A double chain sprocket with a gear on its end turns on a fixed stud. The stud stands out from the aluminium lid of a gearbox. Distances are from the face of the lid's boss.

- Boss: 12 mm thick, tapped M10 right through, with oil behind it.
- Sprocket: from 4.2 to 42.6 mm, on two oil-filled sintered bushes of 12 mm bore, at 4.7 to 19.7 and 27.1 to 42.1 mm. It must spin with 0.2 mm of play at each end.
- Outside it: washers 2 mm thick in all and a 4 mm M8 nut, which must tighten without gripping the sprocket.
- Cover: its inner face is at 50.3 mm.

Loads, which may all pull one way: 560 N at 8.6 mm, 560 N at 24 mm and 1,020 N at 37.6 mm. Up to 121 rpm. The bushes should take fresh oil without being stripped. 400 a year.

The stud is a cantilever, so bending sets its steel. Where the 12 mm part leaves its collar, 4 mm from the boss, the three loads add up to 48 N·m at most. On 11.96 mm that is about 286 MPa. I turn it from 42CrMo4, then harden and grind it for the bushes. A sharp corner at the collar won't do: a wheel can't grind into it, and hardened steel can crack from it. So the corner has a 0.4 mm radius, which ends at 4.4 mm. That clears the bush at 4.7 mm, even when the sprocket's play brings it in to 4.5 mm.

The collar is 22 mm across. Drawn to the boss with about 17 kN, it carries the moment on a wide face. That puts 360 MPa on the 7.8 mm neck behind it, so tightening needs care. Two flats take a spanner. Medium thread lock on the M10 thread seals it against the oil behind, and keeps the stud in place when the nut is undone.

The running part ends in a shoulder at 42.8 mm. Washer and nut tighten against that, and the sprocket keeps its 0.2 mm. The M8 end stops at 49.3 mm, inside the cover.

A 2.5 mm hole from the outer end meets a 2 mm cross hole at 23.3 mm, in the gap between the bushes. Oil from a can reaches both.

CAD program (FreeCAD, mm):

```python
"""Drive stud. Hardened and ground. Its sintered bushes hold their own oil, and take more through the hole in its end.
The face of the lid's boss is z = STUD_X = -40.7, and the stud runs out from it toward -z."""

import FreeCAD as App
import Part
from FreeCAD import Vector

END_PLAY = 0.2
LOW_X = (-27, -17)
CHANGE_X = (-83.3, -73.3)
CHANGE_END = CHANGE_X[0] - END_PLAY
CHANGE_THREAD = 6.5
BUSH_FLANGE = 1.5
LID_X = LOW_X[0] - END_PLAY - BUSH_FLANGE  # the lid's inner face
STUD_X = LID_X - 12
STUD_THREAD = 11.8
STUD_D, STUD_COLLAR, STUD_OIL_X = 12, 4, -64
STUD_ROOT = 0.4  # radius in the corner at the collar; the bush comes within 0.5 of the collar


def stepped(ends, *steps):
    """A round shaft: each step is (diameter, z where it ends, chamfer at its start, chamfer at its end)."""
    points, z = [Vector(0, 0, ends)], ends
    for d, to, first, last in steps:
        r = d / 2
        if first:
            points.append(Vector(r - first, 0, z))
        points += [Vector(r, 0, z + first), Vector(r, 0, to - last)]
        if last:
            points.append(Vector(r - last, 0, to))
        z = to
    points += [Vector(0, 0, z), points[0]]
    return Part.Face(Part.makePolygon(points)).revolve(Vector(0, 0, 0), Vector(0, 0, 1), 360)


end = CHANGE_END - CHANGE_THREAD
stud = stepped(
    end,
    (8, CHANGE_END - 2, 0.5, 0),
    (6.2, CHANGE_END, 0, 0),
    (STUD_D - 0.04, STUD_X - STUD_COLLAR, 0.5, 0),
    (22, STUD_X, 0.5, 0.5),
    (7.8, STUD_X + 2.3, 0, 0),
    (10, STUD_X + STUD_THREAD, 0, 0.5),
)
root = [
    e for e in stud.Edges
    if isinstance(e.Curve, Part.Circle)
    and abs(e.Curve.Radius - STUD_D / 2) < 0.1
    and abs(e.Curve.Center.z - (STUD_X - STUD_COLLAR)) < 0.01
]
stud = stud.makeFillet(STUD_ROOT, root)
for y in (-13, 9.5):
    stud = stud.cut(Part.makeBox(24, 3.5, STUD_COLLAR, Vector(-12, y, STUD_X - STUD_COLLAR)))  # spanner flats
stud = stud.cut(Part.makeCylinder(2.5 / 2, STUD_OIL_X + 1.5 - end, Vector(0, 0, end)))
stud = stud.cut(Part.makeCylinder(2 / 2, STUD_D, Vector(0, 0, STUD_OIL_X), Vector(1, 0, 0)))

result = stud
Part.show(result)
```
